A gripper frame bolts up under a robot's swivel at a standard ISO 9409-1-125 flange. Something has to centre the two, so that a gripper can be changed without teaching every position again. 20 a year.

Datum: the joint face. Above it, the swivel has a recess 80 H7, 8 mm deep. Below it, the gripper's deck is 14 mm thick and bored 80 H7 right through. Six M10 screws on a 125 mm circle clamp the joint and a dowel takes the angle, so you carry no torque. The hanging mass is 500 kg with an axle; at the drive's peak it pulls sideways with about 1.3 kN, mostly held by friction.

The part must stay with the gripper when it comes off. Fitters offer the frame up from below on a lifting table.

Both neighbours have the same 80 H7 bore, so one ring can fit both, tight in the deck and free in the swivel. Machining a spigot on the welded deck would cost far more metal.

The lower part is 80.06 mm across, an interference of 0.03 to 0.06 mm, and goes 12 mm into the 14 mm deck, so it doesn't stand out below. The upper part is 79.96 mm, which leaves 0.04 to 0.07 mm of play. It stands 6 mm up and stays 2 mm short of the recess's floor, so the joint closes on its faces. A 1 mm chamfer at each end leads it in.

The bore is 60 mm, which leaves a wall of 10 mm. I turn it from C45 with both seats and the bore in one chucking, because any offset between the seats would go straight into the gripper's position.

The model, in build123d:

```python
"""Centring ring."""

from build123d import *

TOOL_RECESS = 80
TOOL_RECESS_L = 8
X = Vector(1, 0, 0)
Y = Vector(0, 1, 0)
UP = (Align.CENTER, Align.CENTER, Align.MIN)


def aim(origin, z, x=None):
    """A place whose own z points along z."""
    return Plane(origin, x_dir=x or (Y if abs(z.X) > 0.9 else X), z_dir=z).location


def drill(*sets):
    """Cuts sets of holes in the part that is being built."""
    for h in sets:
        with Locations(*[aim(p, h.way) for p in h.at]):
            Cylinder(h.d / 2, h.depth, align=UP, mode=Mode.SUBTRACT)
            if h.sink:
                Cylinder(h.sink[0] / 2, h.sink[1], align=UP, mode=Mode.SUBTRACT)
            if h.countersink:
                Cone(h.countersink / 2, 0, h.countersink / 2, align=UP, mode=Mode.SUBTRACT)
            if h.blind:
                Cylinder(h.core / 2, h.drilled, align=UP, mode=Mode.SUBTRACT)
                with Locations((0, 0, h.drilled)):
                    Cone(h.core / 2, 0, 0.3 * h.core, align=UP, mode=Mode.SUBTRACT)


def outline(points, plane=Plane.XY):
    with BuildSketch(plane) as sketch:
        with BuildLine():
            Polyline(*points, close=True)
        make_face()
    return sketch.sketch


def section(points):
    """Half the section of a round piece, as (diameter, z)."""
    return outline([(d / 2, z) for d, z in points], Plane.XZ)


def round_part(profile, *holes):
    with BuildPart() as part:
        revolve(section(profile), Axis.Z)
        drill(*holes)
    return part.part


RING_PRESS, RING_SLIP, RING_BORE, RING_IN, RING_OUT = TOOL_RECESS + 0.06, TOOL_RECESS - 0.04, 60, 12, TOOL_RECESS_L - 2
CENTRING_RING_PROFILE = [(RING_BORE, -RING_IN), (RING_PRESS - 2, -RING_IN), (RING_PRESS, 1 - RING_IN), (RING_PRESS, -1), (RING_SLIP, -0.5), (RING_SLIP, RING_OUT - 1),
                         (RING_SLIP - 2, RING_OUT), (RING_BORE + 1, RING_OUT), (RING_BORE, RING_OUT - 0.5)]

result = round_part(CENTRING_RING_PROFILE)
```
